This part rides on the hub of a latch drive that turns 70°, from 86° locked to 16° unlocked; it must trip a fork sensor at each end and, should one fail, stop the drive 1.2° further on. Angles run anticlockwise seen from above: the beams stand upright at 22.5 mm radius, at 180° for locked and 0° for unlocked, in slots 5 mm high and open from 20 to 29 mm radius, and two 5 mm stop pins stand at 22 mm radius, at 216.6° and 323.4°. The hub has a 22 mm barrel under a 35 mm flange, and in the flange three M3 threads at 14.2 mm radius, at 60°, 180° and 300° from the line that marks its angle; spacers leave a radius of 27 mm, the drive gives up to 1.7 N m, and 300 are needed a year, for a dry housing at 15 to 30 °C.

One flat piece can give both signals and the hard stop, so I cut it by laser from 2.66 mm stainless 304; there is no bend to upset its angles.

- **Vanes:** two, each 15° wide, reach 26.5 mm out, 4 mm past the beams. At each end of the stroke the leading edge is 1° past the beam, and the vane still covers it at the hard stop. In the 5 mm slot about 1.2 mm stays free above and below.
- **Finger:** it is 8 mm wide and meets a pin 1.2° beyond either end. The drive presses it with 1,700 / 21 = 81 N, 2.4 mm from its root: 81 x 2.4 / 28.4 = 7 MPa, which is little.
- **Centre:** a 22.3 mm bore centres it on the barrel. The 3.4 mm screw holes leave only 1.35 mm to that bore, half the sheet's thickness, so they are drilled after the laser.

The part in build123d (millimetres):

```python
"""Flag. Two vanes for the fork sensors and a finger between the stop pins; x lies along the line that marks the hub's angle."""

from math import cos, radians, sin
from build123d import *

def polar(radius, angle):
    return radius * cos(radians(angle)), radius * sin(radians(angle))


M3_CLEAR = 3.4
LOCKED, UNLOCKED = 86, 16
STROKE = LOCKED - UNLOCKED
HUB_D = 22
HUB_FLANGE_D = 35
FLAG_T, FLAG_R, VANE_ANGLE, VANE_LEAD, FINGER_W = 2.66, 26.5, 15, 1, 8
FLAG_SCREWS = [polar(14.2, angle) for angle in (60, 180, 300)]
STOP_MIDDLE = 270
SENSOR_ANGLES = (180, 0)  # locked, unlocked


def outline(points, mode=Mode.ADD):
    """A polygon that faces up, whichever way round its points run."""
    area = sum(a[0] * b[1] - a[1] * b[0] for a, b in zip(points, [*points[1:], points[0]]))
    return Polygon(*(points if area > 0 else points[::-1]), align=None, mode=mode)


vanes = (SENSOR_ANGLES[0] - LOCKED + VANE_LEAD - VANE_ANGLE, SENSOR_ANGLES[1] - UNLOCKED - VANE_LEAD)
with BuildPart() as flag:
    with BuildSketch():
        Circle(HUB_FLANGE_D / 2 + 1.5)
        for start in vanes:
            outline([(0, 0), polar(2 * FLAG_R, start), polar(2 * FLAG_R, start + VANE_ANGLE)])
        Rectangle(2 * FLAG_R, FINGER_W, rotation=STOP_MIDDLE + STROKE / 2 - LOCKED, align=(Align.MIN, Align.CENTER))
        Circle(FLAG_R, mode=Mode.INTERSECT)
        Circle(HUB_D / 2 + 0.15, mode=Mode.SUBTRACT)
        with Locations(*FLAG_SCREWS):
            Circle(M3_CLEAR / 2, mode=Mode.SUBTRACT)
    extrude(amount=FLAG_T)

result = flag.part
```
